A robot's upper arm swings between two sides of its cast shoulder. The right side must be removable, or the arm cannot be put in. Design that side.

Datum is the swing axis, x forward, z up. The casting offers a flat face with M5 threads at (-38, -128.5), (-14, -116.5), (42, -95.5) and (42, -123.5), and 6 mm dowel holes at (-26, -122.5) and (42, -109.5). The arm's face runs 1.5 mm inside that plane. With the arm upright, the 3 mm hole in that face for its zero pin lies at (-16.1, 52.6).

The part carries a stop lug, held by five M4 screws on a 55 mm radius, 9.6 degrees apart and centred straight below the axis. The lug brings 3.6 kN along x. A cable harness passes through around the axis and needs 90 mm clear. A moulded cover closes over the part with nine M3 screws, so it must stay inside the shoulder's outline and under 10 mm thick. We need 1,500 a year.

All the interfaces lie in one plane, so a flat plate does the job: 6 mm S235, laser cut, with threads and dowel holes made in a jig. Steel gives the M3 cover screws sound threads in 6 mm.

The outline follows the shoulder's section. A 100 mm hole round the axis passes the harness, and leaves 2.75 mm of steel inside the lug's screw holes.

The lug pushes 61 mm above the middle of the two dowels: 3,640 × 61 = 222 N m. Over their 69 mm spacing that is 3.2 kN on each, besides half the direct push. The dowels therefore hold the position, and four M5 screws clamp the plate.

A 3 mm reamed hole beside the large one takes a pin for setting the joint to zero. Threads for a cable tie and an earth screw are added. Tumbling breaks the edges, because the harness lies against them. The plate is then painted, but stays bare under the earth screw's lug and where it lies on the casting, which is earthed only through this plate. Contact grease keeps rust off both places. The threads, the reamed holes, the stop lug's seat and the places under the heads of the lug's M4 screws and the M5 screws are masked too: paint under a head creeps, and the screw loses its clamping force.

The model, in CadQuery:

```python
"""Cheek. It is drawn with x forward, y up and z outward; its outer face is z = 0.

The swing axis, the brief's datum, passes through (0, RISE), 163.5 mm above the origin.
"""

import math
import cadquery as cq

SEAM_1 = 181.5
SHOULDER_HEIGHT = 345
RISE = SHOULDER_HEIGHT - SEAM_1
J2_AT = (0, RISE)
DRAFT = 0.022
CLEAR = {4: 4.5, 5: 5.5}
DOWEL = 3


def polar(radius, angle, centre=(0, 0)):
    return centre[0] + radius * math.cos(math.radians(angle)), centre[1] + radius * math.sin(math.radians(angle))


def circle_of(diameter, angles, centre=(0, 0)):
    return [polar(diameter / 2, a, centre) for a in angles]


# height, half depth, half width and fullness of the shoulder's sections
SHOULDER_ROWS = ((-5, 86, 86, 0), (25, 86, 86, 0), (60, 83, 87, 0.12), (90, 73, 89, 0.42),
                 (120, 65, 91, 0.7), (145, 64, 92, 0.82), (RISE, 64, 92, 0.84))
CHEEK_IN = -56.5
CHEEK = 6
LEDGE = 20
SCOOP_AT = (-105, 80)
SCOOP_R = 60
CHEEK_TAPS = [(-38, 35), (-14, 47), (42, 68), (42, 40)]
CHEEK_PINS = [(-26, 41), (42, 54)]
CHEEK_OUT, J2_ZERO = CHEEK_IN - CHEEK, (55, 107)  # radius and bearing of the zero pin
SIDE_COVER_TAPS = [*circle_of(109, (20, 90, 160), J2_AT), (-46, 116), (57, 104), (-35, 62), (53, 54), (-47, 28), (34, 28)]
CHEEK_TIE_TAP = [(0, 66)]
CHEEK_EARTH_TAP = [(34, 108)]
J2_LUG_HOLES = circle_of(110, [270 + 48 * ((k + 0.5) / 5 - 0.5) for k in range(5)], J2_AT)


def section(height, deep, wide, full):
    """A link's section: four curves, which lean in from the parting at its middle."""
    a, b, c = 0.331 + 0.5 * full ** 2, 0.866 + 0.134 * full, 0.631 + 0.369 * full
    poles = [(1, 0), (1, a), (b, c), (c, b), (a, 1), (0, 1)]
    lean = DRAFT * wide * min(4 * full, 1)
    return cq.Wire.assembleEdges([
        cq.Edge.makeBezier([cq.Vector(sx * u * (deep - lean * v), height, CHEEK_OUT - sy * v * wide) for u, v in poles[::sx * sy]])
        for sx, sy in ((1, 1), (-1, 1), (-1, -1), (1, -1))
    ])


def evened(rows, count=17):
    """Rows at even steps, on curves through the given ones that never overshoot them."""
    steps = [b[0] - a[0] for a, b in zip(rows, rows[1:])]
    rates = [[(v - u) / h for u, v in zip(a, b)] for a, b, h in zip(rows, rows[1:], steps)]
    inner = [[2 * p * q / (p + q) if p * q > 0 else 0 for p, q in zip(a, b)] for a, b in zip(rates, rates[1:])]
    slopes = [[1, 0, 0, 0], *inner, [1, 0, 0, 0]]
    for i in range(count):
        s, k = i * sum(steps) / (count - 1), 0
        while k < len(steps) - 1 and s > steps[k]:
            s, k = s - steps[k], k + 1
        t, h = s / steps[k], steps[k]
        yield [(1 + 2 * t) * (1 - t) ** 2 * a + t * (1 - t) ** 2 * h * p + t * t * (3 - 2 * t) * b + t * t * (t - 1) * h * q
               for a, b, p, q in zip(rows[k], rows[k + 1], slopes[k], slopes[k + 1])]


# The cheek's outline is the shoulder's skin where the plane of the outer face cuts it
skin = cq.Workplane(obj=cq.Solid.makeLoft([section(*row) for row in evened(SHOULDER_ROWS)]))
slab = cq.Workplane("XY").box(300, 300, 40, centered=(True, False, False)).translate((0, LEDGE + 1.5, 0))
face = skin.intersect(slab).faces("<Z").val()
cheek = cq.Workplane(obj=cq.Solid.extrudeLinear(face, cq.Vector(0, 0, -CHEEK)))

# Round top about the swing axis
top_r = cheek.faces(">Y").vertices(">X").val().X
barrel = (
    cq.Workplane("XY")
    .moveTo(top_r, RISE)
    .threePointArc((0, RISE + top_r), (-top_r, RISE))
    .close()
    .extrude(-CHEEK)
)
cheek = cheek.union(barrel)

# The waist at the shoulder's back, into which the upper arm folds; it is a cone, 8 mm wider per 100 mm outward
scoop_r = SCOOP_R - 4 - 8 * CHEEK_OUT / 100
scoop = cq.Workplane("XY").center(*SCOOP_AT).circle(scoop_r).extrude(CHEEK + 2, both=True)
cheek = cheek.cut(scoop)

result = (
    cheek
    .pushPoints([J2_AT]).hole(2 * 50)
    .pushPoints(SIDE_COVER_TAPS + CHEEK_TIE_TAP).hole(3)
    .pushPoints(CHEEK_EARTH_TAP).hole(4)
    .pushPoints(J2_LUG_HOLES).hole(CLEAR[4])
    .pushPoints(CHEEK_PINS).hole(6)
    .pushPoints(CHEEK_TAPS).hole(CLEAR[5])
    .pushPoints([polar(*J2_ZERO, J2_AT)]).hole(DOWEL)
)
```
